One finger of a robot's gripper ends short of the workpiece's face. It needs a tip that carries the rubber pad.

Datum: the middle of the finger's end edge on its gripping side, x across the finger, z along it and outwards.
- The finger is 40 mm wide and 36 thick. Its end edge is rounded with a radius of 6 mm, and the datum is where the two faces would meet without it. Two 9 mm holes run through its thickness at x = ±10, z = −20.
- The pad is 36 by 26 mm and 5 thick, and is glued on, centred at x = 0, z = −13.
- The tip may stand out up to 12 mm from the finger's gripping side. Beyond the finger's end and to its sides there is free room.

The jaw presses with 510 N through the pad, and a 25 kg part drags along it with up to 250 N. Tips get bumped and bent, so they must come off easily. We need 400 a year.

This is a wearing part that takes knocks, so it should be cheap and tough. A flat plate of S235, laser-cut and powder coated, bends before it breaks.

It is 10 mm thick. Two M8 × 45 screws come through the finger's 36 mm from behind and find 9 mm of thread. They end 1 mm below the front face, so that face stays flat for the pad, which covers both holes. The screws can be undone with the pad in place.

Together they also carry the 250 N drag, by the friction under them.

Behind the pad the plate is as wide as the finger on one side, with its edge at x = −20, and it reaches from about z = −36.5 to 0 there. On the other side it runs on as a rounded tongue to x = 95, which rises about 16 mm past the finger's end.

All outer corners are rounded, and the edges are tumbled.

The part in build123d (millimetres):

```python
"""Finger toe. The brief's datum lies at (0, 115, 475) here, and the pad's side looks toward -y."""

import math
from build123d import *

FINGER_CRANK = 115
TOE_SCREWS = [(-10, 455), (10, 455)]
TOE, TOE_T = [(-20, 437, 5), (45, 454, 30), (95, 454, 16), (95, 494, 18), (-20, 475, 5)], 10
ADD = Mode.ADD
CUT = Mode.SUBTRACT
WAY = {"X": Vector(1, 0, 0), "Y": Vector(0, 1, 0), "Z": Vector(0, 0, 1)}
ORIGIN = [(0, 0)]


def point(axis, at, t):
    return Vector({"X": (t, at[0], at[1]), "Y": (at[0], t, at[1]), "Z": (at[0], at[1], t)}[axis])


def plane(axis, at=(0, 0), t=0.0, way=1):
    """The plane across an axis at t, looking along it (way 1) or back (-1)."""
    return Plane(point(axis, at, t), x_dir=WAY["Y" if axis == "X" else "X"], z_dir=WAY[axis] * way)


def corners(outline):
    """Each corner as the start, middle and end of its arc; a sharp one three times the same."""
    found = []
    for before, here, after in zip(outline[-1:] + outline[:-1], outline, outline[1:] + outline[:1]):
        p, r = Vector(*here[:2]), here[2] if len(here) > 2 else 0
        a, b = (Vector(*before[:2]) - p).normalized(), (Vector(*after[:2]) - p).normalized()
        half = math.acos(max(-1, min(1, a.dot(b)))) / 2
        found.append((p + a * (r / math.tan(half)), p + (a + b).normalized() * (r / math.sin(half) - r), p + b * (r / math.tan(half))) if r else (p, p, p))
    return found


def sketch(outline, place):
    """The face within an outline; place turns (u, v) into a point."""
    arcs, edges = [[place((p.X, p.Y)) for p in arc] for arc in corners(outline)], []
    for (start, middle, end), following in zip(arcs, arcs[1:] + arcs[:1]):
        if (end - start).length > 1e-6:
            edges.append(Edge.make_three_point_arc(start, middle, end))
        if (following[0] - end).length > 1e-6:
            edges.append(Edge.make_line(end, following[0]))
    return Face(Wire(edges))


def prism(axis, outline, start, end, mode=ADD, draft=0, edge=0, both=False):
    """An outline extruded from start to end, narrowing by its draft, with its far edge (or both) rounded."""
    way = WAY[axis] * math.copysign(1, end - start)
    face = sketch(outline, lambda p: point(axis, p, start))
    if face.normal_at().dot(way) < 0:
        face = sketch(outline[::-1], lambda p: point(axis, p, start))
    with BuildPart() as block:
        extrude(face, abs(end - start), taper=draft)
        if edge:
            rims = block.edges().group_by(Axis((0, 0, 0), way))
            fillet(rims[-1] + rims[0] if both else rims[-1], edge)
    add(block.part, mode=mode)


def rod(axis, d, start, end, places=ORIGIN, mode=ADD):
    with Locations(*[plane(axis, at, (start + end) / 2).location for at in places]):
        Cylinder(d / 2, abs(end - start), mode=mode)


def holes(axis, d, start, end, places=ORIGIN):
    rod(axis, d, start, end, places, CUT)


with BuildPart() as toe:
    prism("Y", TOE, FINGER_CRANK - TOE_T, FINGER_CRANK)
    holes("Y", 8, 0, FINGER_CRANK, TOE_SCREWS)

result = toe.part
```
